Air enters a fan wheel through the lid above it, and this ring leads it in. The datum is the wheel's axis at the lid's top face. The lid is 3 mm thick, with a 232 mm opening and four M4 studs standing up on a 252 mm circle. The wheel's eye is a round collar of 196 mm bore whose rim lies 16.5 mm below the datum. The ring must dip into that collar without touching it, and let little air leak back. The wheel turns at up to 1,800 rpm, and its axis can sit a few tenths of a millimetre off the lid's opening. About 1,050 m³/h passes through. Build rate: 3,000 a year.

The ring wants a smooth, round mouth, which spinning gives with one chuck. It is 1.5 mm 5052 aluminium: a flat flange of 270 mm that lies on the lid, turning down into a throat of 187 mm bore.

Outside, the throat measures 190 mm, so there is 3 mm all round to the collar. It reaches 21.5 mm below the lid's top face and overlaps the collar by 5 mm. The gap's area is about 7% of the throat's.

The bend has a radius of 21.5 mm on the air side, to keep the flow attached. On the other side it is 20 mm, so the bend starts at 230 mm diameter and just clears the lid's opening.

The four holes are 5 mm on 4 mm studs. The ring can shift 0.5 mm any way and is centred on the wheel before the nuts are tightened.

The part in build123d (millimetres):

```python
"""Inlet ring, drawn upside down: z = 0 is the flange's upper face, 1.5 mm above the lid's top face when fitted."""

from math import cos, radians, sin
from build123d import *

SHEET = 1.5
FOOT_L = 1210
TOE = 2.5
LENGTH = FOOT_L - 2 * TOE
EYE_D = 196
RING_D = 270
RING_R = 20
RING_H = 23
RING_GAP = 3
RING_PCD = 252
RING_HOLE = 5
THROAT_D = EYE_D - 2 * (RING_GAP + SHEET)


def corners(x, y):
    return [(x, y), (-x, y), (-x, -y), (x, -y)]


def bolt_circle(d):
    return corners(d / 2 * cos(radians(45)), d / 2 * sin(radians(45)))


def folded(points, t=SHEET, radius=None):
    """Section of folded sheet, which lies to the left of the line through the points."""
    with BuildSketch() as section:
        with BuildLine():
            Polyline(*points)
            offset(amount=t, side=Side.LEFT, kind=Kind.INTERSECTION)
        make_face()
        for before, corner, after in zip(points, map(Vector, points[1:]), points[2:]):
            turn = 1 if (corner - before).cross(Vector(after) - corner).Z > 0 else -1
            outside, inside = section.vertices().sort_by_distance(corner)[:2][::turn]
            fillet(inside, radius or t)
            fillet(section.vertices().sort_by_distance(outside)[0], (radius or t) + t)
    return section.sketch


def pierce(places, d):
    """Upright holes through the piece that is being built."""
    with Locations(*places):
        Cylinder(d / 2, LENGTH, mode=Mode.SUBTRACT)


def bell(outside, throat, radius, height):
    """A spun flange on z = 0 that turns up into a throat; the radius is the hollow one."""
    with BuildPart() as spun:
        revolve(Plane.XZ * folded([(throat / 2, height), (throat / 2, 0), (outside / 2, 0)], radius=radius), Axis.Z)
    return spun.part


with BuildPart() as ring:
    add(bell(RING_D, THROAT_D, RING_R, RING_H))
    pierce(bolt_circle(RING_PCD), RING_HOLE)  # wide, to centre the ring on the wheel

result = ring.part
```
